Where the central roof of a small outdoor robot laps over a side cover, a seal must keep splashes off the electronics. The overlap is 4 mm long, with a 1 mm gap between the cover's lip and the inside of the 0.8 mm roof. Seen in the direction of the overlap, the roof's outside is 40 mm wide at its foot, 38 mm at 14.5 mm height and 12 mm across its flat top at 18.5 mm. The seal stays on the lip when the roof is lifted off for service, and the roof's few small screws must close it easily. We need 100 a year.

A gap between two thin printed shells varies, so the seal has to be soft: closed-cell foam. I make it 1.5 mm thick for the 1 mm gap. It is squeezed by a third, which takes up some unevenness without lifting the roof.

A straight strip would have to be bent round four corners and could pucker there. Instead I laser-cut the whole arch, already in the seam's shape, from 3 mm sheet. The 1.5 mm is then the width of the cut band, and the sheet's thickness becomes the 3 mm that lies along the 4 mm lap.

Its inner edge follows the lip exactly, 1.8 mm inside the roof's outer face, and is glued there. The two legs end level with the roof's foot. Laser cutting needs no die, so a change of the roof costs only a new drawing.

CAD program (FreeCAD, mm):

```python
"""Roof seal. Closed-cell foam on the side cover's lip, squeezed by a third.
X runs across the arch, Y up and Z along the lap; the roof's foot lies at Y = 152.5"""

import FreeCAD as App
import Part
from FreeCAD import Vector

WALL = 0.8
TOP_Z = 152.5
SEAL_FREE = 1.5
SEAL_FITTED = 1
SEAL_W = 3
ARM_SECTION = [(20, TOP_Z), (19, 167), (6, 171)]


def outline(half):
    """A polygon from its right half, given from the bottom up."""
    points = [*half, *[(-x, y) for x, y in reversed(half) if x]]
    return Part.Face(Part.makePolygon([Vector(x, y, 0) for x, y in [*points, points[0]]]))


def seam(inset):
    """The roof's section at the lap, seen along Z and moved inward."""
    section = outline([(ARM_SECTION[0][0], TOP_Z - 10), *ARM_SECTION])
    section = section.makeOffset2D(-inset, join=2)
    below = Part.makeBox(60, 20, 2, Vector(-30, TOP_Z - 20, -1))
    return section.cut(below).Faces[0]


def seam_band(outer, inner):
    return seam(outer).cut(seam(inner)).Faces[0]


def roof_seal_outline():
    return seam_band(WALL + SEAL_FITTED - SEAL_FREE, WALL + SEAL_FITTED)


result = roof_seal_outline().extrude(Vector(0, 0, SEAL_W))
Part.show(result)
```
